This part joins the two axes of a robotic wrist and holds the servo that bends the hand. Origin: on the upright swing axis, level with the bending axis. Forward is toward the hand; across is toward the little finger.

- Swing: turns between two bush flanges at 11.85 above and below, on M3 shoulder screws.
- Bending axis: 2 forward. Its servo (27 x 13.5 x 28, shaft 6.9 off centre toward the rear) seats its lugs at −2.8 across, on screws at 32 x 8.4. Its case ends at 13.2 across. Its lead, three 1.2 cores side by side, leaves the case's rear end at 10.2 across and must pass the seat when the servo goes in.
- Far bending pivot: an M3 shoulder screw, seated at 17.6 across.
- Drive link: an M3 pin 5.0 forward and 13.1 across, seated 12.2 up.
- The palm's opening sweeps round it at 28.5 radius about the bending axis.
- The housing's neck, 5.6 either side and starting 13 behind, must stop the swing at 22 degrees toward the little finger.

Each servo gives up to 0.7 N m; the upper pivot sees 90 N at 13.85 up. Five a year.

The servo's case fills the place where the axes nearly cross, so the carrier is a ring around it. The ring is 7.8 mm deep, with 4.7 mm above and below the case. The swing pivots sit in those two walls, in M3 inserts 4 mm long. At 90 N the upper one presses on the plastic with 90 / (4 x 4) = 5.6 MPa on average, but the load tilts it: its edge sees 5.6 x (1 + 6 x 4.15 / 4) = 41 MPa. That is near the yield of ABS, so full torque is to be tested. The carrier is printed solid and upright; five a year would not pay for a mould.

The front is rounded to 27.6 mm about the bending axis, 0.9 mm inside the palm's opening. From the top wall an arm runs across to the link's pin, on a boss 0.5 mm high that lifts the link clear. From the same arm a 4.1 mm hanger drops behind the servo, 0.3 mm clear of it, to hold the far pivot.

A lug meets the neck flat at 22 degrees: 0.7 N m at about 15 mm is 47 N on 3.5 x 4.7 mm, or 3 MPa.

The model, in build123d:

```python
"""Wrist carrier.

x points to the rear, y across to the little finger, z up. The brief's origin lies at z = 22.
"""

import math
from itertools import product as pairs
from build123d import *

SIDES = (1, -1)
UP = (0, 0, 1)
DOWN = (0, 0, -1)
AFT = (1, 0, 0)
OFF = (0, 1, 0)
BASED = (Align.CENTER, Align.CENTER, Align.MIN)
GAP = 0.3  # between the hanger and the servo's case
LEAD_CHAMFER = 0.3  # at the mouth of each seat and pocket
FAR = 30  # reach of a cut that runs out of the piece
SERVO_L = 27
SERVO_W = 13.5
SERVO_MID = 6.9  # shaft to the middle of the case
SERVO_PLAY = 0.25
LUG_Z = 16
LUG_PITCH = 32
LUG_ACROSS = 8.4
LUG_HOLES = [(SERVO_MID + end * LUG_PITCH / 2, s * LUG_ACROSS / 2) for end, s in pairs(SIDES, SIDES)]
LEAD_NOTCH_W = 4.4
LEAD_NOTCH = 1.7
HORN_TOP = 34.2
WINDOW_L = SERVO_L + 2 * SERVO_PLAY
SWING_X = 38.3  # shaft of the swing servo, and the length of the link
CRANK, CRANK_ANGLE = 14, 21
CRANK_X, CRANK_Y = -CRANK * math.sin(math.radians(CRANK_ANGLE)), CRANK * math.cos(math.radians(CRANK_ANGLE))
BEND_X, BEND_Z = -2, 22
SWING_STOP = 22
STOP_REACH, STOP_W = 16.5, 4  # the carrier's lug that meets the neck
BUSH_FLANGE_T = 0.75
ARM_W, ARM_T, ARM_GAP = 11.2, 3.5, BUSH_FLANGE_T + 0.15
BEND_FLOAT = 0.65  # the horn alone places the hand across the wrist: the far bush floats so far each way on its pivot
CARRIER_Z, CARRIER_TOP, CARRIER_Y, CARRIER_REAR, CARRIER_R = 10.3, 33.7, 5, 11, 27.6
ARM_TOP = CARRIER_TOP + ARM_GAP + ARM_T
NEAR_CHEEK_Y = -21
FAR_CHEEK_Y = 19
BEND_SERVO_Y = NEAR_CHEEK_Y + HORN_TOP
CARRIER_FAR_Y = FAR_CHEEK_Y - BUSH_FLANGE_T - BEND_FLOAT
INSERT_D, INSERT_L = 4, 4  # heat-set M3
PILOT_D = 1.7  # for 2.2 tapping screws


def point(place, *at):
    return (place * Pos(*at)).position


def way(place, *along):
    return point(place, *along) - place.position


def block(x0, x1, y0, y1, z0, z1, mode=Mode.ADD):
    with Locations(((x0 + x1) / 2, (y0 + y1) / 2, (z0 + z1) / 2)):
        Box(abs(x1 - x0), abs(y1 - y0), abs(z1 - z0), mode=mode)


def bore(start, end, d, before=0, past=0):
    """A round hole from one point to another."""
    start, run = Vector(start), Vector(end) - Vector(start)
    with Locations(Plane(start - run.normalized() * before, z_dir=run)):
        Cylinder(d / 2, run.length + before + past, align=BASED, mode=Mode.SUBTRACT)


def lead_in(at, out, d):
    """Chamfer at the mouth of a hole that opens toward out."""
    deep = 2 * LEAD_CHAMFER
    with Locations(Plane(Vector(at) - Vector(out) * deep, z_dir=out)):
        Cone(d / 2 - LEAD_CHAMFER, d / 2 + LEAD_CHAMFER + 0.05, deep + 0.05, align=BASED, mode=Mode.SUBTRACT)


def edges_at(piece, *middles):
    return [piece.edges().filter_by(GeomType.LINE).sort_by(lambda edge: (edge.center() - Vector(middle)).length)[0] for middle in middles]


def outline(points, radius=0):
    with BuildSketch() as sketch:
        with BuildLine():
            Polyline(*points, close=True)
        make_face()
        if radius:
            fillet(sketch.vertices(), radius)
    return sketch.sketch


LINK_PINS = [Pos(x + CRANK_X, CRANK_Y, HORN_TOP) for x in (0, SWING_X)]


def facing(at, toward):
    return Plane(at, x_dir=OFF if toward == AFT else AFT, z_dir=toward).location


PIVOTS = [facing((0, 0, CARRIER_TOP), UP), facing((0, 0, CARRIER_Z), DOWN), facing((BEND_X, CARRIER_FAR_Y, BEND_Z), OFF)]

seat_y, half = BEND_SERVO_Y - LUG_Z, SERVO_W / 2 + SERVO_PLAY
with BuildPart() as piece:
    # frame round the bend servo
    with BuildSketch(Plane.XZ.offset(-seat_y)):
        with Locations((BEND_X, BEND_Z)):
            Circle(CARRIER_R)
        with Locations((CARRIER_REAR, CARRIER_Z)):
            Rectangle(2 * FAR, CARRIER_TOP - CARRIER_Z, align=(Align.MAX, Align.MIN), mode=Mode.INTERSECT)
    extrude(amount=seat_y - CARRIER_Y)
    chamfer(piece.edges().filter_by(Axis.Y).filter_by_position(Axis.X, -FAR, -FAR / 2), 1.2)
    # pads of the swing pivots, and the side arm for the link
    for z0, z1 in ((CARRIER_Z, BEND_Z - half), (BEND_Z + half, CARRIER_TOP)):
        with Locations((0, 0, z0)):
            Cylinder(ARM_W / 2, z1 - z0, align=BASED)
    arm = outline([(-12.5, 0), (4, 0), (4, CARRIER_FAR_Y), (-9.5, CARRIER_FAR_Y)], 2)
    extrude(Plane.XY.offset(BEND_Z + half) * arm, CARRIER_TOP - BEND_Z - half, dir=(0, 0, 1))
    # lug that stops the swing toward the little finger; the link stops it the other way
    stop = outline([(0, ARM_W / 2), (STOP_REACH, ARM_W / 2), (STOP_REACH, ARM_W / 2 + STOP_W), (0, ARM_W / 2 + 2 * STOP_W)])
    extrude(Plane.XY.offset(BEND_Z + half) * Rot(Z=SWING_STOP) * stop, CARRIER_TOP - BEND_Z - half, dir=(0, 0, 1))
    with Locations((CRANK_X, CRANK_Y, CARRIER_TOP)):
        Cylinder(3.7, HORN_TOP - CARRIER_TOP, align=BASED)
    # hanger of the far bend pivot
    with BuildSketch(Plane.XZ.offset(-CARRIER_FAR_Y)):
        with Locations((BEND_X - 0.5, BEND_Z)):
            Circle(4.5)
            Rectangle(9, half + 1, align=(Align.CENTER, Align.MIN))
    extrude(amount=CARRIER_FAR_Y - BEND_SERVO_Y - GAP)
    block(BEND_X - SERVO_MID - WINDOW_L / 2, BEND_X - SERVO_MID + WINDOW_L / 2, -FAR, BEND_SERVO_Y + GAP, BEND_Z - half, BEND_Z + half, Mode.SUBTRACT)
    chamfer(edges_at(piece, *((BEND_X - SERVO_MID + s * WINDOW_L / 2, seat_y, BEND_Z) for s in SIDES)), LEAD_CHAMFER)
    block(BEND_X, BEND_X - SERVO_MID + WINDOW_L / 2 + LEAD_NOTCH, -FAR, CARRIER_Y + 1, BEND_Z - LEAD_NOTCH_W / 2, BEND_Z + LEAD_NOTCH_W / 2, Mode.SUBTRACT)
    for x, z in LUG_HOLES:
        bore((BEND_X - x, -FAR, BEND_Z + z), (BEND_X - x, CARRIER_Y + 1, BEND_Z + z), PILOT_D)
    bore((0, 0, 0), (0, 0, ARM_TOP), INSERT_D)
    bore((CRANK_X, CRANK_Y, HORN_TOP), (CRANK_X, CRANK_Y, HORN_TOP - INSERT_L - 0.5), INSERT_D)
    bore((BEND_X, BEND_SERVO_Y, BEND_Z), (BEND_X, FAR, BEND_Z), INSERT_D)
    for place in (*PIVOTS, LINK_PINS[0]):
        lead_in(place.position, way(place, *UP), INSERT_D)

result = piece.part
```
